Design the corner joint between the horizontal deck of a 50 kg underwater vehicle and its upright side frames. The deck is 12 mm HDPE and butts against the inner face of a 15 mm HDPE frame; an M8 screw comes through the frame 15 mm below the deck's underside, and its end stands 18 mm inside the frame's face. Reckon that six such joints alone carry the vehicle when it is lifted by its frames, so with a jerk of twice its weight each takes about 170 N; they live in sea water, a foam float lies flat on the deck's top, and 360 are wanted a year.

Screws in a plastic edge would creep loose under repeated lifts, so a metal angle joins the two plates. I saw it from 35 x 35 x 5 mm aluminium angle, 60 mm long, and drill it in a jig. The alloy is 6061-T6, anodised after drilling, since bare aluminium pits in sea water.

The hanging leg has one 9 mm hole, 15 mm below the deck. The deck leg has two 6.6 mm holes, 22 mm from the frame and 21 mm to each side of the M8. That offset keeps the M6 nuts clear of the M8 screw's end, and leaves about 8 mm between nuts for a spanner.

At the heel the load acts on a 17 mm lever: 170 × 17 / (60 × 5² / 6) = 12 MPa, so 5 mm is ample. Lock nuts go on from below, and countersunk heads can lie flush in the deck above. Two deck screws also keep the bracket square to the frame while the single M8 is tightened.

CAD program (build123d, mm):

```python
"""Deck bracket, drawn on its side: z = 0 is the frame's inner face and y = 0 the deck's underside.
So UP leads away from the frame, and PORT down from the deck; the M8 screw is at x = 0."""

from collections import namedtuple
from build123d import *

UP = (0, 0, 1)
PORT = (0, 1, 0)
SIDES = (1, -1)  # along the frame, to each side of the M8 screw
PITCH = {3: 0.5, 4: 0.7, 5: 0.8, 6: 1, 8: 1.25, 10: 1.5}  # ISO metric coarse
CLEAR = {3: 3.4, 4: 4.5, 5: 5.5, 6: 6.6, 8: 9}  # ISO 273 medium
Holes = namedtuple("Holes", "kind d depth way spots sink pitch", defaults=(0, 0))
STATION_Z = 273
DECK_Z = 288
BRACKET_LEG, BRACKET_T, BRACKET_L, BRACKET_SCREW, BRACKET_REACH = 35, 5, 60, 21, 22


def angle_holes(d, length_spots, drop, deck_screw):
    """An angle's holes: those of the hanging leg, then the two of the leg under the deck."""
    return lambda t: [Holes("clear", CLEAR[d], t, UP, [(x, y, 0) for x in length_spots for y in drop]),
                      Holes("clear", CLEAR[6], t, PORT, [(k * deck_screw[0], 0, deck_screw[1]) for k in SIDES])]


BRACKET_HOLES = angle_holes(8, [0], [DECK_Z - STATION_Z], (BRACKET_SCREW, BRACKET_REACH))(BRACKET_T)
HANGING = (Align.CENTER, Align.CENTER, Align.MAX)


def core(h):
    """Diameter and depth of the drill that goes before a tap or a blind reamer."""
    pitch = h.pitch or PITCH.get(h.d, 0)
    if h.kind.startswith("ream"):
        return round((h.d - 0.17) * 20) / 20, h.depth + 1
    return round(h.d - pitch + 0.001, 1), h.depth + 2 * pitch


def cut_holes(table):
    for h in table:
        with Locations(*[Plane(at, z_dir=-Vector(h.way)) for at in h.spots]):
            if h.sink:
                CounterSinkHole(h.d / 2, h.sink / 2, h.depth, 90)
            else:
                Cylinder(h.d / 2, h.depth, align=HANGING, mode=Mode.SUBTRACT)
            if h.kind in ("tap", "ream blind"):
                Cylinder(core(h)[0] / 2, core(h)[1], align=HANGING, mode=Mode.SUBTRACT)


def rounded_outline(corners, plane=Plane.XY):
    with BuildSketch(plane) as sketch:
        Polygon(*[c[:2] for c in corners], align=None)
        for x, y, r in corners:
            if r:
                fillet(sketch.vertices().sort_by_distance((x, y, 0))[0], r)
    return sketch.sketch


def angle_section(down, along, t):
    return rounded_outline([(0, 0, 0), (down, 0, 0), (down, t, 0), (t, t, 0), (t, along, 0), (0, along, 0)], Plane.YZ)


with BuildPart() as bracket:
    extrude(angle_section(BRACKET_LEG, BRACKET_LEG, BRACKET_T), BRACKET_L / 2, both=True)
    cut_holes(BRACKET_HOLES)

result = bracket.part
```
